Gas leaves an extruder barrel through a vent shaft, and this piece connects the shaft to a vacuum line and lets people look in and clean. Zero is the centre of the shaft's 60 × 46 mm top face, on top of its gasket. The mouth is off centre, but lies within 40 × 30 mm about zero. Four M5 × 120 screws on a 50 × 36 mm pattern pass through to barrel threads that begin 68 mm below. A hand-removed lid on a soft seal goes on top, with two M5 screws 48 mm apart across the line.

The vacuum fitting has a G1/4 thread, 10 mm long, points downstream, and carries a bleed cock whose spout reaches 44 mm below its axis; a hot cover lies 1 mm under zero. Pressure inside falls to 0.03 bar. Forty are needed a year.

A block of C45, 72 × 60 × 57 mm, is milled from above and below and blackened. One block has no welds to leak. The 40 × 30 mm opening runs straight through, so a tool reaches the shaft once the lid is off.

The long screws must not disturb the lid's seal, so their heads sit in counterbores 12 mm deep. From there to the barrel is 45 + 68 = 113 mm, which leaves 7 mm of thread engaged.

The downstream wall is 20 mm thick, against 12 mm opposite, to hold a G1/4 thread 15 mm deep; a 9 mm hole leads on into the opening. The port's axis is 47 mm up, so the spout ends 3 mm above the base and clears the cover. M5 holes for the lid are 13 mm deep.

The model, in OpenSCAD:

```openscad
// Vacuum chamber.

$fn = 96;
eps = 0.01;

CLEAR_5 = 5.5;  // ISO 273, medium
G14 = 13.16;

PORT = [40, 30];
PORT_SCREWS = corners(50, 36);
CHAMBER_H = 57;
CHAMBER_SINK = 12;
CROSS_Z = 47;
CHAMBER = [[-32, 40], about(60)];
VENT_LID_SCREWS = about(48);

function corners(a, b) = [for (i = [-1, 1], j = [-1, 1]) [i * a / 2, j * b / 2]];

function about(size, middle = 0) = [middle - size / 2, middle + size / 2];

// A block between three pairs of limits, its upright edges rounded by r.
module block(x, y, z, r) {
    translate([x[0], y[0], z[0]])
        linear_extrude(z[1] - z[0])
            offset(r)
                translate([r, r])
                    square([x[1] - x[0] - 2 * r, y[1] - y[0] - 2 * r]);
}

module port_opening(z0, z1) {
    block(about(PORT[0]), about(PORT[1]), [z0 - eps, z1 + eps], r = 8);
}

// Holes that go down from the top face.
module top_holes(d, places, depth) {
    for (p = places)
        translate([p[0], p[1], CHAMBER_H - depth])
            cylinder(d = d, h = depth + eps);
}

module vacuum_chamber() {
    difference() {
        block(CHAMBER[0], CHAMBER[1], [0, CHAMBER_H], r = 8);

        port_opening(0, CHAMBER_H);
        top_holes(5, [for (y = VENT_LID_SCREWS) [0, y]], 13);

        translate([CHAMBER[0][1] - 15, 0, CROSS_Z])
            rotate([0, 90, 0])
                cylinder(d = G14, h = 15 + eps);
        translate([0, 0, CROSS_Z])
            rotate([0, 90, 0])
                cylinder(d = 9, h = 40);

        top_holes(CLEAR_5, PORT_SCREWS, CHAMBER_H + eps);
        top_holes(10, PORT_SCREWS, CHAMBER_SINK);
    }
}

vacuum_chamber();
```
